Two of these plates, one on each flank, hang a telescoping boom on its pivot. From the pivot's axis, x forward and z up, the boom is a 100 mm wide, 120 mm high tube centred at z = 165 whose rear end is at x = -95. The mast's head between the plates is 99 mm wide over its bushes. The pivot pin is 40 mm; a 20 mm pin at x = 135, z = 35 anchors the extension cylinder, which pushes with up to 32 kN. The pivot takes 36 kN. A 92 mm ring is welded round the pivot outside, with an M6 thread at x = -33 that a boring fixture's screw must reach from inside. Other equipment starts 176 mm below the axis. Make 400 a year.

The tube is just wider than the mast's head, so flat plates on its flanks clear the head by 0.5 mm a side and need no bends. That suits laser-cut S355.

At 12 mm thick, each plate carries half the pivot's load: 18 kN / (40 × 12 mm²) = 38 MPa of bearing. The cylinder's pin gives 16 kN / (20 × 12 mm²) = 67 MPa, and its centre lies 34 mm from the nearest edge.

The plate runs up the tube's flank to z = 192. The tube's top is at 225, so the upper weld lies on the flat and not on the rounded corner. Below, the outline tapers round the two pins in large radii and ends less than 112 mm below the axis.

A 6.6 mm hole behind the ring's thread lets the fixture's screw through. The pivot is bored after welding, when heat can no longer pull the pair out of line. Holes cut at their finished size would leave nothing to bore, so the laser cuts them 3 mm smaller: 37 mm for the pivot and 17 mm for the cylinder's pin. Both are then bored to 40 and 20 mm through the welded pair. The ring's designer is asked for a 37 mm hole too, so that one cut bores ring and plate in line.

CAD program (build123d, mm):

```python
"""Heel plate as the laser cuts it, drawn flat about the pivot's axis: x is forward, and y is the brief's z."""

import math
from functools import cache
from build123d import *

PLATE = 12
CLEAR = {3: 3.4, 4: 4.5, 5: 5.5, 6: 6.6, 8: 9, 10: 11, 12: 13.5, 16: 17.5}  # clearance holes
EXT_PIN = (135, 35)
BIG_PIN = 40
SMALL_PIN = 20
TO_BORE = 3  # left on both pin holes' diameters, and bored out through the welded pair
KEEPER_REACH = 33
KEEPER_SCREW = (-KEEPER_REACH, 0)


def sin(a):
    return math.sin(math.radians(a))


def tan(a):
    return math.tan(math.radians(a))


def path(points, closed=True):
    """Lines through (x, y) or (x, y, r): r rounds that corner, and a negative r chamfers it."""
    spots, runs = [Vector(p[0], p[1]) for p in points], []
    for k, (p, here) in enumerate(zip(points, spots)):
        r = p[2] if len(p) > 2 else 0
        if not r:
            runs.append((here, None, here))
            continue
        back, on = (spots[k - 1] - here).normalized(), (spots[(k + 1) % len(spots)] - here).normalized()
        half = back.get_angle(on) / 2
        a, b = (here + way * (r / tan(half) if r > 0 else -r) for way in (back, on))
        runs.append((a, Edge.make_three_point_arc(a, here + (back + on).normalized() * (r / sin(half) - r), b) if r > 0 else Edge.make_line(a, b), b))
    edges = []
    for k, (_, corner, b) in enumerate(runs):
        edges += [corner] if corner else []
        if (closed or k + 1 < len(runs)) and (runs[(k + 1) % len(runs)][0] - b).length > 1e-6:
            edges.append(Edge.make_line(b, runs[(k + 1) % len(runs)][0]))
    return edges


def outline(points):
    return Face(Wire(path(points)))


def slab(face, t, z=0, mode=Mode.ADD, on=Plane.XY):
    extrude(on.offset(z) * face, t, dir=on.z_dir, mode=mode)


def holes(points, d):
    with Locations(*(tuple(p[:2]) for p in points)):
        Hole(d / 2)


@cache
def make_heel_plate():
    with BuildPart() as piece:
        slab(outline([(-108, 192, 18), (-108, 70, 60), (-72, -95, 70), (40, -112, 80), (165, 4, 25), (192, 192, 18)]), PLATE)
        holes([(0, 0)], BIG_PIN - TO_BORE)
        holes([EXT_PIN], SMALL_PIN - TO_BORE)
        holes([KEEPER_SCREW], CLEAR[6])  # behind the ring's thread, for the boring fixture
    return piece.part


result = make_heel_plate()
```
